A robot's forearm is held at its angle by a rod between a crank and a lever. The two pins are parallel and 1,500 mm apart; take the first as datum, with x toward the second.

Each end turns on a 60 mm pin in a slot 98.4 mm wide. Two sealed roller bearings, 60 x 95 x 46 mm, sit side by side in each end, with a 3 mm thrust washer of 94.6 mm on each side of the pair. Between the ends, the rod passes through a channel 112 mm wide in a counterweight. At one end of the linkage's travel, the pin line passes 234 mm from the pivot of the robot's lower arm, at x = 579 mm, and the arm's hub reaches 210 mm from that pivot toward the rod.

The rod mostly pulls, with up to 110 kN, and an emergency stop may double that. It works in workshop air with coolant mist, and fitters must be able to sling it from a crane. Quantity: 300 a year.

At 300 a year a pattern pays, and a casting gives eyes, body and lifting points in one piece. I use ductile iron, sand cast with a core in each eye.

The eyes are 96 mm wide. The bearings fill 92 mm, and the washers lie in the mouths and stand out to 98 mm, which leaves 0.4 mm of play in the slot. Both 95 mm bores are finished in one set-up, so that they stay parallel.

The body is an I section, 84 mm thick with a 28 mm web, and clears the channel by 14 mm a side. It bows about 83 mm to one side of the pin line, away from the lower arm's hub, and clears the hub by about 39 mm, where a straight body of this height would strike it. So the pull also bends it. At the bow's thinnest place, some 115 mm high, 110 kN gives about 18 MPa of tension and 56 MPa of bending. Twice that is still a moderate stress for ductile iron.

A slot through the web takes a sling, and an ear near one end has an M12 thread for an eyebolt.

The model, in build123d:

```python
"""Parallel rod."""

import math
from collections import namedtuple
from functools import cache
from build123d import *

NEAR, FAR, UP, DOWN, FRONT, REAR = (Vector(v) for v in ((0, -1, 0), (0, 1, 0), (0, 0, 1), (0, 0, -1), (-1, 0, 0), (1, 0, 0)))
SIDES = (NEAR, FAR)
ORIGIN = Vector(0, 0, 0)
Holes = namedtuple("Holes", "points way d depth tapped sink fine reamed", defaults=(False, None, 0, False))
Bore = namedtuple("Bore", "name at way d depth inner lead", defaults=(None, 0))
Facing = namedtuple("Facing", "name at way d inner spigot", defaults=(0, 0))
Track = namedtuple("Track", "name start end way width height")
Bearing = namedtuple("Bearing", "name bore outer width lean", defaults=(0,))


def on_face(at, way):
    """The place of a piece whose z points along way."""
    return Plane(Vector(at), x_dir=(0, 1, 0) if abs(way.X) > 0.1 else (1, 0, 0), z_dir=way).location


def slot(length, width):
    return (((width - length) / 2, 0, width / 2), ((length - width) / 2, 0, width / 2))


def at_y(y, points):
    return [Vector(x, y, z) for x, z in points]


STOCK = 3  # on every machined face of a casting
DRAFT = 1.5
LEAD = 1  # lead-in chamfers
PITCH = {3: 0.5, 4: 0.7, 5: 0.8, 6: 1, 8: 1.25, 10: 1.5, 12: 1.75, 16: 2, 20: 2.5}
CLAMP_HOLE = 9
SEAT_GRIP = 0.03  # the seats of outer rings are N7
LOWER_ARM = 1500
ROD_BEARING = Bearing("sealed cylindrical roller bearing SL04 5012, 60 x 95 x 46", 60, 95, 46)
ROD_OUTLINE = ((0, 0, 78), (330, 165, 303), (1230, 460, 602), (1480, -35, 75), (LOWER_ARM, 0, 78), (1170, 400, -425), (300, 400, -410))
ROD_HALF, ROD_WEB, ROD_EYE, ROD_FLANGE = 42, 14, ROD_BEARING.width + 2, 24  # half widths, and the flanges of the I section
ROD_SEATS = [
    *[Facing("EYE FACE", REAR * x + side * ROD_EYE, side, 150, ROD_BEARING.outer - 10) for side in SIDES for x in (0, LOWER_ARM)],
    *[Bore("BEARING SEAT", REAR * x + FAR * ROD_EYE, FAR, ROD_BEARING.outer - SEAT_GRIP, 2 * ROD_EYE + 0.9, None, LEAD) for x in (0, LOWER_ARM)]]
ROD_EAR, ROD_EAR_D = Vector(1495, 0, -104), 42  # takes an eyebolt
ROD_HOLES = dict(clamp=Holes(at_y(ROD_WEB, ((140, -30), (1260, -82))), FAR, CLAMP_HOLE, 2 * ROD_WEB), ear=Holes([ROD_EAR + NEAR * ROD_HALF], NEAR, 12, 22, True))


def belt_edges(circles, inset=0):
    """The arcs and straights of a belt laid round these circles, drawn in by inset."""
    wheels = [(Vector(u, v), r - inset) for u, v, r in circles]
    normals = []
    for (a, ra), (b, rb) in zip(wheels, wheels[1:] + wheels[:1]):
        along, lean = (b - a).normalized(), (ra - rb) / (b - a).length
        normals.append(along * lean + Vector(along.Y, -along.X) * math.sqrt(1 - lean * lean))
    edges = []
    for k, ((a, ra), (b, rb)) in enumerate(zip(wheels, wheels[1:] + wheels[:1])):
        on, off = normals[k - 1], normals[k]
        edges += [Edge.make_tangent_arc(a + on * ra, Vector(-on.Y, on.X), a + off * ra), Edge.make_line(a + off * ra, b + off * rb)]
    return edges


def belt(circles, inset=0):
    return Face(Wire(belt_edges(circles, inset)))


def upright(way):
    """The sketch plane square to way: (y, z) across x, (x, z) across y, (x, y) across z."""
    return Plane.YZ if abs(way.X) > 0.9 else Plane.XZ if abs(way.Y) > 0.9 else Plane.XY


def slab(outline, at, way, height, draft=0, edge=0, inset=0):
    """An outline (a belt, or a diameter) that stands on `at` and rises along way, with draft and a rounded top edge."""
    shape = belt(outline, inset) if isinstance(outline, tuple) else Face(Wire.make_circle(outline / 2 - inset))
    with BuildPart() as block:
        extrude(Pos(at) * (upright(way) * shape), height, dir=way)
        if draft:
            sides = [f for f in block.faces() if abs(f.normal_at().dot(way)) < 0.5]
            add(block.solid().draft(sides, Plane(at, z_dir=way), draft), mode=Mode.REPLACE)
        if edge:
            fillet(block.faces().sort_by(Axis(at, way))[-1].edges(), edge)
    return block.solid()


def both_ways(outline, half, edge=0, inset=0, at=ORIGIN, draft=DRAFT):
    """A drafted body that is parted at y = 0."""
    with BuildPart() as whole:
        add([slab(outline, at, side, half, draft, edge, inset) for side in SIDES])
    return whole.solid()


def spun(profile):
    """A body of revolution about z from (radius, z) corners."""
    with BuildPart() as body:
        with BuildSketch(Plane.XZ):
            Polygon(*profile, align=None)
        revolve(axis=Axis.Z)
    return body.solid()


def peg(at, way, d, length):
    return Solid.make_cylinder(d / 2, length, Plane(on_face(at, way)))


def seat_cut(seat):
    """What the mill takes away for a seat."""
    if isinstance(seat, Track):
        plane = upright(seat.way)
        a, b = plane.to_local_coords(ORIGIN), plane.to_local_coords(seat.end - seat.start)
        return slab(((a.X, a.Y, seat.width / 2), (b.X, b.Y, seat.width / 2)), seat.start, seat.way, seat.height)
    if isinstance(seat.d, tuple):
        return slab(seat.d, seat.at, seat.way, 2 * STOCK, inset=-8)
    r = seat.d / 2
    if isinstance(seat, Bore):
        mouth = [(r, -seat.lead), (r + seat.lead + 0.5, 0.5)] if seat.lead else [(r, 0.5)]
        return on_face(seat.at, seat.way) * spun([(0, -seat.depth), (r, -seat.depth), *mouth, (0, 0.5)])
    inner, top = seat.inner / 2, seat.spigot + 4 * STOCK
    over = [(0, top), (0, seat.spigot), (inner - LEAD, seat.spigot), (inner, seat.spigot - LEAD)] if seat.spigot else [(inner, top)]
    return on_face(seat.at, seat.way) * spun([(inner, 0), (r, 0), (r, top), *over])


def cored(seats):
    """The sand that leaves each bore with stock on its wall and floor."""
    return [peg(s.at + s.way * (STOCK + 2), -s.way, s.d - 2 * STOCK, s.depth + 2 + (0 if s.inner else STOCK + 2.5)) for s in seats if isinstance(s, Bore) and s.inner != 0]


def tap_drill(d, fine=0):
    return round(d - (fine or PITCH[d]) + 0.01, 1)


def ream_drill(d):
    return d - (0.2 if d <= 13 else 0.5)


def hole_cut(holes):
    """One hole. A blind thread has three pitches of tap drill and the drill's point under it."""
    r = holes.d / 2
    mouth = [(holes.sink[0] / 2, 1), (holes.sink[0] / 2, -holes.sink[1]), (r, -holes.sink[1])] if holes.sink else [(r, 1)]
    if holes.tapped:
        core, deep = tap_drill(holes.d, holes.fine) / 2, holes.depth + 3 * PITCH[holes.d]
        return spun([(0, 1), *mouth, (r, -holes.depth), (core, -holes.depth), (core, -deep), (0, -deep - 0.6 * core)])
    if holes.reamed:
        core = ream_drill(holes.d) / 2
        return spun([(0, 1), *mouth, (r, -holes.depth - 1), (core, -holes.depth - 1), (0, -holes.depth - 1 - 0.6 * core)])
    return spun([(0, 1), *mouth, (r, -holes.depth - 1), (0, -holes.depth - 1 - 0.6 * r * (holes.d <= 25))])


def mill(seats):
    for seat in seats:
        add(seat_cut(seat), mode=Mode.SUBTRACT)


def drill(patterns):
    add([on_face(point, holes.way) * tool for holes in patterns.values() for tool in [hole_cut(holes)] for point in holes.points], mode=Mode.SUBTRACT)


def core_out(cores):
    for core in cores:
        add(core, mode=Mode.SUBTRACT)


@cache
def rod_skin():
    with BuildPart() as skin:
        add(both_ways(ROD_OUTLINE, ROD_HALF, 8, draft=3))
        for side in SIDES:
            add(slab(ROD_OUTLINE, side * (ROD_HALF + 1), -side, ROD_HALF + 1 - ROD_WEB, 16, 8, ROD_FLANGE), mode=Mode.SUBTRACT)
            add([slab(142, REAR * x + side * 10, side, ROD_EYE + STOCK - 10, 8) for x in (0, LOWER_ARM)])
        add(both_ways(ROD_EAR_D, ROD_HALF, 4, at=ROD_EAR, draft=3))
        add(both_ways(slot(70, 40), 20, at=Vector(1351, 0, -57), draft=-5), mode=Mode.SUBTRACT)  # lifting eye
    return skin.part


with BuildPart() as rod:
    add(rod_skin())
    core_out(cored(ROD_SEATS))
    mill(ROD_SEATS)
    drill(ROD_HOLES)

result = rod.part
```
